In a thermal-magnetic breaker, one conductor per pole warms a bimetal and magnetises a steel yoke. It carries 125 A continuously and should give off 2 to 3 W, reaching 100 to 120 °C. Sizes in mm: y from the breaker's centre (load end negative), z from its back, x from the pole's middle.
- Load terminal: an upright copper face at y −46.3, 16 wide, flat from z 23 to 30, for brazing.
- Bimetal: foot 12.4 wide, on a plane at y −44.3, from z 9.4 upward; two 2 mm rivets at x ±3, z 12.8.
- Yoke: a channel 10.4 wide inside, with 1 mm inside bend radii, its floor at z 5, y −40.5 to −31; 2 mm rivet at y −36.5.
- Hinge bracket: floor also at z 5, y −31 to −25; 2 mm rivet at y −28.
- Braid: 8 wide, welded on at z 7, from y −17.2 to −12.7.
- Yearly need: 600,000.

Brass is chosen for its resistance. The current's path is about 47 mm long and averages 20 mm²; at 0.068 µΩ·m warm that is 0.16 mΩ, or 2.5 W at 125 A. Copper of this size would give about a third of that, well short of the 2 W asked.

The part is an L, stamped and bent from 2 mm strip, which fills the space between terminal and bimetal and between yoke and braid. The upright is 12.4 mm wide, like the bimetal's foot, and lies behind the strip up to z 30, so heat enters over about 20 mm of its length.

The level leg narrows to 8.4 mm. That is the flat width between the yoke's bends, so the two lie close together, and the smaller section makes more heat. At this leg's rivet holes 12.6 mm² remains, or 9.9 A/mm², over a very short length. The bend's inside radius is 2 mm, one thickness, and the bimetal's rivet holes stay 2.7 mm clear of it.

The part in build123d (millimetres):

```python
"""Heater."""

from math import atan2, cos, degrees, dist, radians, sin, tan
from build123d import *

DRAFT = 0.5
SIDES = (-1, 1)
SEAM = 36
FLOOR = 3
PLAY = 0.1
STRAP_T = 2.5
STRAP_W = 8
STRAP_R = 2
RISER_Y = 45.3
HEATER_T = 2
HEATER_W = 4.2
RISER_W = 6.2
HEATER_TOP = 30
HEATER_END = -12.7
YOKE_T = 2
CORE_Y = -36.5
HEATER_Z = FLOOR + YOKE_T + HEATER_T
HINGE = (-28, 19.5)
BIMETAL_Y = HEATER_T / 2 - RISER_Y
RIVET_X = 3
RIVET_Z = 12.8
RIVET_D = 2
CUT = Mode.SUBTRACT


def turned(p, angle, about=(0, 0)):
    y, z, a = p[0] - about[0], p[1] - about[1], radians(angle)
    return about[0] + y * cos(a) - z * sin(a), about[1] + y * sin(a) + z * cos(a)


def step(p, length, angle):
    return turned((p[0] + length, p[1]), angle, p)


def heading(a, b):
    return degrees(atan2(b[1] - a[1], b[0] - a[0]))


def outline(corners):
    """A face from its corners; a third number rounds that corner."""
    ends = []
    for a, b, c in zip(corners[-1:] + corners, corners, corners[1:] + corners):
        turn = (heading(b, c) - heading(a, b) + 180) % 360 - 180
        lead = b[2] * abs(tan(radians(turn / 2))) if b[2:] else 0
        ends.append((step(b, lead, heading(b, a)), step(b, lead, heading(b, c)), step((0, 0), 1, heading(a, b))))
    with BuildSketch() as sketch:
        with BuildLine():
            for (start, end, way), following in zip(ends, ends[1:] + ends):
                if dist(start, end) > 1e-6:
                    TangentArc(start, end, tangent=way)
                if dist(end, following[0]) > 1e-6:
                    Line(end, following[0])
        make_face()
    return sketch.face()


def disc(d, centre=(0, 0)):
    with BuildSketch() as sketch, Locations(centre):
        Circle(d / 2)
    return sketch.face()


def both_halves(corners):
    return corners + [(-x, *rest) for x, *rest in reversed(corners) if x]


def band(path, t, r):
    """The section of a strip whose middle follows the path, with inside radius r."""
    ways = [heading(a, b) for a, b in zip(path, path[1:])]
    edges = {-1: [], 1: []}
    for p, before, after in zip(path, ways[:1] + ways, ways + ways[-1:]):
        turn = (after - before + 180) % 360 - 180
        for s in SIDES:
            radius = r if s * turn > 0 else r + t
            edges[s].append((*step(p, s * t / 2 / cos(radians(turn / 2)), before + turn / 2 + 90), radius if turn else 0))
    return outline(edges[-1] + edges[1][::-1])


def prism(face, z0, z1, mode=Mode.ADD, draft=DRAFT):
    """Extrudes a plan from z0 to z1, narrowing by the draft."""
    solid = extrude(face, abs(z1 - z0), taper=draft, mode=Mode.PRIVATE)
    add(Pos(Z=z0) * (solid if z1 > z0 else solid.mirror(Plane.XY)), mode=mode)


def across(face, x0, x1, mode=Mode.ADD):
    """Extrudes a (y, z) outline from x0 to x1."""
    add(extrude(Plane.YZ.offset(x0) * face, x1 - x0, mode=Mode.PRIVATE), mode=mode)


def along(face, y0, y1, mode=Mode.ADD):
    """Extrudes an (x, z) outline from y0 to y1."""
    add(extrude(Plane.XZ.offset(-y0) * face, y0 - y1, mode=Mode.PRIVATE), mode=mode)


UPSTAND_Y = RISER_Y + (HEATER_T + STRAP_T) / 2
HEATER_PATH = [(-RISER_Y, HEATER_TOP)] + [(y, HEATER_Z - HEATER_T / 2) for y in (-RISER_Y, HEATER_END)]
HEATER_EDGE = [(RISER_W, -42.2), (HEATER_W, -40.4), (HEATER_W, HEATER_END, 1)]
HEATER_RIVETS = (CORE_Y, HINGE[0])

with BuildPart() as strap:
    across(band(HEATER_PATH, HEATER_T, STRAP_R), -STRAP_W, STRAP_W)
    prism(outline(both_halves([(RISER_W, -UPSTAND_Y), *HEATER_EDGE])), 0, SEAM, Mode.INTERSECT, 0)
    for y in HEATER_RIVETS:
        prism(disc(RIVET_D + PLAY, (0, y)), 0, HEATER_Z, CUT, 0)
    for s in SIDES:
        along(disc(RIVET_D + PLAY, (s * RIVET_X, RIVET_Z)), BIMETAL_Y - HEATER_T, BIMETAL_Y, CUT)

result = strap.part
```
